A folding propeller needs a top plate to hold the upper ends of its two blade pivots. Take the shaft's axis as datum. The pivots are steel bushes at (±14, 0), 5.03 mm outside and 3.1 inside, and they come up from below. An M3 button-head screw passes down through each and clamps plate, bush and hub together.

Around each bush a 10 mm disc spring pushes up against your underside with 55 N. At full speed each blade pulls outward with 600 N, half of it at this end. With the screws out, plate, bushes and blades should stay together as one unit, so that a dealer can swap a balanced propeller. Outdoor use, 600 a year.

The two blades pull in opposite directions, so one plate across both pivots lets the forces cancel inside it. It is a flat bar of 6061, 45 x 21 x 2.5 mm, which covers both springs.

Each bush is pressed into a 5.00 mm seat, 0.03 under its own size. That keeps the propeller in one piece when the screws are out. The seat is 1.5 mm deep and takes 300 N at 300 / (5 x 1.5) = 40 MPa, which 6061 carries easily.

The seat does not go through. The last 1 mm has only a 3.1 mm hole, so the screw's head clamps the plate down on the bush's end.

Milling suits the part because the seats need a tight fit and an exact pitch: an error there shifts a blade and shakes the motor. Corners of 8 mm radius finish the ends.

The part in CadQuery (millimetres):

```python
"""Hub plate."""

import cadquery as cq

HUB_BAR = (45, 21)
HUB_R = 8
PIVOT = 14
PIVOT_SEAT = 5
PIVOT_BORE = 3.1
PLATE_SUNK = 1.5
HUB_PLATE_T = 2.5


plate = (
    cq.Workplane("XY")
    .box(*HUB_BAR, HUB_PLATE_T, centered=(True, True, False))
    .edges("|Z")
    .fillet(HUB_R)
    .faces("<Z")
    .workplane(origin=(0, 0, 0))
    .pushPoints([(PIVOT, 0), (-PIVOT, 0)])
    .cboreHole(PIVOT_BORE, PIVOT_SEAT, PLATE_SUNK)
)

result = plate
```
